Under a drone's flat bottom plate sit two of these parts, one ahead of the centre and one behind it. Together with the plate they must shed 37 W in the rotors' wash with no more than 45 K of rise, and they also form the seat against which a cargo strap pulls the load. From the plate's centre, the screws come through at 15.25 mm along the aircraft and 15.25 mm to each side, and at 35.5 mm along and 21 mm to each side; their heads are 5.7 mm across and lie underneath. A crossbar takes up the first 10 mm from the centre, and its ends hang 15 mm below the plate. The load must touch neither bar, screws nor cooling surfaces. Each part takes 100 N upward and 30 N along the aircraft. Yearly: 600.

Cooling surface and load seat can share one constant section, so I extrude it in 6063-T6, saw it to 88 mm and drill four holes in a jig. A year takes only about 53 m of profile, but milling the deep gaps 600 times would cost more than the die.

Five fins, 1.2 mm thick and 12 mm deep, stand on a 2 mm base and give about 106 cm². They run across the aircraft and are open at both ends. Two gaps are 6.6 and 6.7 mm wide and take the 5.7 mm screw heads; the others are 2.9 mm.

The outermost rib is 2 mm thick and ends in a foot 5.5 mm wide, 15 mm below the plate and 1 mm below the fins. A 2 mm rubber strip on it then lifts the load clear of the bar's ends. The 30 N along the aircraft bend this rib with 30 × 15 / 59 = 8 MPa.

CAD program (FreeCAD, mm):

```python
"""Heat sink. Its origin lies under the middle of the bottom plate; its fins run across the aircraft, open to both sides"""

import FreeCAD as App
import Part
from FreeCAD import Vector

M3_CLEAR = 3.4
SINK_L, SINK_BASE, SINK_H, SINK_FIN, SINK_FINS = 88, 2, 14, 1.2, (11, 18.8, 22.9, 27, 31.1)
SINK_RIB = 39
SINK_RIB_T = 2
SINK_RIB_H = 15
SINK_TO = 44.5
STACK = [(x, y) for x in (-15.25, 15.25) for y in (-15.25, 15.25)]  # the 30.5 mm stack pattern
REG_Y = -57.5
REG_HOLES = [(x, y) for x in (-21, 21) for y in (-22, 22)]

REG_SCREWS = [(x, y + REG_Y) for x, y in REG_HOLES]
SINK_SCREWS = [(x, -y) for x, y in REG_SCREWS if y > -SINK_TO]  # the front sink shares the regulator's screws, the rear one has its own
SINK_HOLES = [*[(x, y) for x, y in STACK if y > 0], *SINK_SCREWS]


def sink_section():
    """The corners (y, z) of the extruded profile; the two wide gaps take the screws' heads."""
    fins = [c for y in SINK_FINS for c in ((y, -SINK_BASE), (y, -SINK_H), (y + SINK_FIN, -SINK_H), (y + SINK_FIN, -SINK_BASE))]
    back, sole = SINK_RIB + SINK_RIB_T, SINK_RIB_T - SINK_RIB_H
    return [(SINK_FINS[0], 0), *fins[1:], (SINK_RIB, -SINK_BASE), (SINK_RIB, -SINK_RIB_H), (SINK_TO, -SINK_RIB_H), (SINK_TO, sole), (back, sole), (back, 0)]


corners = [Vector(-SINK_L / 2, y, z) for y, z in sink_section()]
part = Part.Face(Part.makePolygon([*corners, corners[0]])).extrude(Vector(SINK_L, 0, 0))
holes = [Part.makeCylinder(M3_CLEAR / 2, SINK_BASE, Vector(x, y, -SINK_BASE)) for x, y in SINK_HOLES]

result = part.cut(holes)
Part.show(result)
```
